A home robot's head nods about a level axis on top of a stalk, and a split drum fills the head's opening so that no gap shuts on a finger; this is its right half, 1,500 a year. Counting from the axis and outward from the middle plane, the opening leaves a radius of 37 mm, but 36.4 mm at the chin's edge, and a length of 42 mm, and the stalk's top is 36 mm to the side, 22 ahead, 27 behind and 23.5 above, with a 30 mm side hole on the axis and an M3 thread 14 mm out. A pivot with a 23 mm bearing goes in from the side, cables rise at the middle with plugs too big for a neat hole, a spring's hook pulls with 13 N at 31 mm above the axis, reaching in to 32 mm, and a 4 mm pin on the head, 27 mm ahead of the axis, must be stopped 11.5° down and 31.5° up against 2.9 N m.

The cables wear their plugs before the drum goes on, so the drum is split at the middle plane and its halves close round a 9 mm port. Each half is an ABS moulding with a 2.2 mm wall, pulled along the axis.

The outside is 36 mm in radius and 41 mm long, which leaves 1 mm to the head, but only 0.4 mm at the chin's edge. The stalk enters from below through a port cut to its shape.

One M3 screw through the top holds the half down. At the outer end a 29.7 mm collar sits in the stalk's 30 mm hole and keeps the half on the axis. Its 25.5 mm bore lets the pivot's bearing pass.

A trough about 12 mm wide along the top takes the spring's hook. A curved slot in the end wall catches the pin: 2.9 N m at 27 mm is 107 N, or 12 MPa on 4 × 2.2 mm of plastic.

The model, in build123d:

```python
"""Right barrel, drawn in its place on the robot: the axis runs along x at y = -8, z = 648, the middle plane is x = 0, ahead is -y, and this half lies toward -x."""

import functools
import math
from build123d import *

X, Y, Z = Vector(1, 0, 0), Vector(0, 1, 0), Vector(0, 0, 1)
PAN_Y = 24
TILT_Y, TILT_Z = -8, 648
TILT_UP = 30
TILT_DOWN = 10
OVERRUN = 1.5  # degrees from either end of the tilt's range to its hard stop
COVER_WALL = 2.5
DRAFT, SEAM = 1, 0.2
SHUT_OFF = 3  # least degrees to the pull where a mould's halves shut on each other
ROOT = 0.5
CLEAR = {2: 2.4, 3: 3.4, 4: 4.5, 5: 5.5, 6: 6.2}
NECK_ROWS = [
    (521, 0, 64.5, -40.5, 24, 88.5, 2),
    (535, 0.16, 64.1, -40.35, 24, 87.9, 2),
    (549, 0.32, 63.7, -40.2, 24, 87.3, 2),
    (563, 0.48, 63.3, -40, 24, 86.7, 2),
    (571, 0.53, 61.5, -39, 23, 84, 2.05),
    (575, 0.53, 56, -37.2, 19, 77, 2.2),
    (578, 0.52, 49, -34.4, 12, 67, 2.5),
    (584, 0.5, 43.5, -32.6, 5, 57, 2.8),
    (596, 0.4, 40, -31.5, -1, 47, 3.1),
    (622, 0.15, 37.5, -30.7, -4, 31, 3.5),
    (648, 0, 36, -30, -6, 19, 3.7),
    (682, 0, 35, -29.2, -8, 11, 3.5),
]
NECK_SIDE_HOLE = 30
NECK_DROOP = 0.003
BARREL_R = 36
BARREL_HALF = 41
BARREL_WALL = 2.2
TROUGH_W = 12
WIRE_PORT = 9
PORT_RUN = 10  # over this length the barrel's seam round the neck opens from 0.3 to 0.8 mm at the middle, so that its edge leans to the pull
TILT_STOP_R = 27
YOKE_TOP = 21
YOKE_SCREW_X = 14
TRUNNION_D = 24


def along(at, way, x_dir=None):
    """A place whose z points that way."""
    return Plane(Vector(at), x_dir=x_dir, z_dir=way).location


def circle_of(d, count, start=0.0):
    return [(d / 2 * math.cos(a), d / 2 * math.sin(a)) for a in (math.radians(start + k * 360 / count) for k in range(count))]


def peg(at, way, d, length, draft=0.0):
    """A round boss or core pin that widens by its draft as it goes."""
    plane = Plane(Vector(at), z_dir=way)
    return Solid.make_cone(d / 2, d / 2 + length * math.tan(math.radians(draft)), length, plane) if draft else Solid.make_cylinder(d / 2, length, plane)


def pad(w, h, r, length, draft=DRAFT):
    """A rounded rectangle on z = 0 that widens by its draft as it rises; r = 0 gives round ends."""
    grow = length * math.tan(math.radians(draft))
    with BuildPart() as block:
        with BuildSketch():
            if r:
                RectangleRounded(w + 2 * grow, h + 2 * grow, r + grow)
            else:
                SlotOverall(max(w, h) + 2 * grow, min(w, h) + 2 * grow, rotation=90 * (h > w))
        extrude(amount=length, taper=draft)
    return Pos(0, 0, length) * Rot(180, 0, 0) * block.part.solid()


def slab(x0, x1, y0, y1, z0, z1):
    return Solid.make_box(x1 - x0, y1 - y0, z1 - z0, Plane((x0, y0, z0)))


def turned(*outline):
    """A solid of revolution about z through (radius, z) corners."""
    with BuildPart() as solid:
        with BuildSketch(Plane.XZ):
            Polygon(*outline, align=None)
        revolve(axis=Axis.Z)
    return solid.part


def even(rows, count, sizes):
    """Rows at even steps, on curves that pass through the given ones and never overshoot them."""
    steps = [math.dist(a[:sizes], b[:sizes]) ** 0.5 for a, b in zip(rows, rows[1:])]
    rates = [[(v - u) / h for u, v in zip(a, b)] for a, b, h in zip(rows, rows[1:], steps)]
    slopes = [rates[0], *([2 * p * q / (p + q) if p * q > 0 else 0 for p, q in zip(a, b)] for a, b in zip(rates, rates[1:])), rates[-1]]
    out = []
    for i in range(count):
        s, k = i * sum(steps) / (count - 1), 0
        while k < len(steps) - 1 and s > steps[k]:
            s, k = s - steps[k], k + 1
        t, h = s / steps[k], steps[k]
        out.append([(1 + 2 * t) * (1 - t) ** 2 * a + t * (1 - t) ** 2 * h * p + t * t * (3 - 2 * t) * b + t * t * (t - 1) * h * q for a, b, p, q in zip(rows[k], rows[k + 1], slopes[k], slopes[k + 1])])
    return out


def inset(net, wall, first, last, closed=False):
    """A net of points moved inward by a wall; its first and last rows stay level, at those heights."""
    out = []
    for i, row in enumerate(net):
        below, above, n = net[max(i - 1, 0)], net[min(i + 1, len(net) - 1)], len(row)
        across = [row[(j + 1) % n] - row[j - 1] if closed else row[min(j + 1, n - 1)] - row[max(j - 1, 0)] for j in range(n)]
        out.append([p - t.cross(b - a).normalized() * wall for p, t, a, b in zip(row, across, below, above)])
    return [[Vector(p.X, p.Y, first) for p in out[0]], *out[1:-1], [Vector(p.X, p.Y, last) for p in out[-1]]]


def curve(poles):
    spans = len(poles) - 3
    return Edge.make_bspline(poles, [0] * 3 + list(range(spans + 1)) + [spans] * 3, 3)


def loop(poles):
    """A closed curve inside its poles."""
    start = (poles[-1] + poles[0] * 4 + poles[1]) / 6
    return Wire([curve([start, (poles[0] * 2 + poles[1]) / 3, *poles[1:], (poles[0] * 2 + poles[-1]) / 3, start])])


@functools.cache
def neck(wall=0.0, lean=0.0):
    """The sloping collar and the stalk, whose flat top lies on the yoke. A lean spreads its front and back toward -x, for the barrel's port."""
    net, count = [], 24
    for z, slope, half, front, widest, back, n in even(NECK_ROWS, 40, 3):
        ring = []
        for c, s in circle_of(2, count, 90):
            r = (abs(c) ** n + abs(s) ** n) ** (-1 / n) * 3 / (2 + math.cos(math.tau / count))
            spread = max(PORT_RUN - half * r * c, 0) * math.tan(math.radians(lean))
            y = widest + ((back - widest if s > 0 else widest - front) * r + spread) * s
            ring.append(Vector(half * r * c, y, z + slope * (y - PAN_Y - NECK_DROOP * max(y - PAN_Y, 0) ** 2)))
        net.append(ring)
    net = inset(net, wall, NECK_ROWS[0][0] - wall, NECK_ROWS[-1][0], closed=True)
    stalk = Solid.make_loft([loop(r) for r in net])
    return stalk.cut(slab(-50, 50, -60, 60, TILT_Z + YOKE_TOP + COVER_WALL - wall, TILT_Z + 60))


def barrel(wall=0.0):
    """Half the drum, a wall inside its skin, with the trough along its top."""
    r, start, end = BARREL_R - wall, SEAM / 2 - wall, BARREL_HALF - wall
    rim = [(r - 0.6, end)] if wall else [(r - 0.6, end - 0.6), (r - 1.2, end)]
    drum = along((0, TILT_Y, TILT_Z), X, Z) * turned((0, start), (r, start), *rim, (0, end))
    floor = TILT_Z + YOKE_TOP + COVER_WALL + BARREL_WALL - wall
    return drum.cut(along((-5, TILT_Y, floor + 20), X, Y) * pad(TROUGH_W - 0.9 + 2 * wall, 39.6, 1 + wall / 2, 50, 0.6))


def barrel_ports():
    """Below for the neck; above for the head's leads and the neck cover's screws. Both widen toward the middle, where the halves meet."""
    end, middle = CLEAR[3] / 2, CLEAR[3] / 2 + YOKE_SCREW_X * math.tan(math.radians(SHUT_OFF))
    with BuildPart() as port:
        with BuildSketch(Plane((0, TILT_Y, TILT_Z + YOKE_TOP + COVER_WALL - 1))):
            Circle(WIRE_PORT / 2)
            Polygon((-YOKE_SCREW_X, -end), (0, -middle), (YOKE_SCREW_X, -end), (YOKE_SCREW_X, end), (0, middle), (-YOKE_SCREW_X, end), align=None)
            SlotCenterToCenter(2 * YOKE_SCREW_X, CLEAR[3])
        extrude(amount=BARREL_WALL + 3)
    return [neck(-0.3, SHUT_OFF) & slab(-60, 60, -60, 60, TILT_Z - 50, TILT_Z), port.part]


def make_left_barrel():
    """Half of the drum that fills the head's opening at every tilt, so that no gap opens or closes there. Its collar sits in the neck's side hole."""
    room = barrel(BARREL_WALL)
    with BuildPart() as half:
        add(barrel())
        add(room.fillet(ROOT * BARREL_WALL, room.edges().filter_by(lambda edge: edge.center().X > 0)), mode=Mode.SUBTRACT)
        add(barrel_ports(), mode=Mode.SUBTRACT)
        add(peg((32, TILT_Y, TILT_Z), X, NECK_SIDE_HOLE - 0.3, BARREL_HALF - 33, 0.5))
        fillet(half.edges(Select.NEW), ROOT * BARREL_WALL)
        add(peg((31, TILT_Y, TILT_Z), X, TRUNNION_D + 1.5, 12, DRAFT), mode=Mode.SUBTRACT)
        with BuildSketch(Plane((BARREL_HALF, TILT_Y, TILT_Z), x_dir=-Y, z_dir=-X)):  # the ends of this slot are the tilt's hard stops
            SlotArc(Edge.make_circle(TILT_STOP_R, start_angle=-TILT_DOWN - OVERRUN + 1, end_angle=TILT_UP + OVERRUN - 1), 5)
        extrude(amount=BARREL_WALL, mode=Mode.SUBTRACT)
    return half.part


result = mirror(make_left_barrel(), Plane.YZ)
```
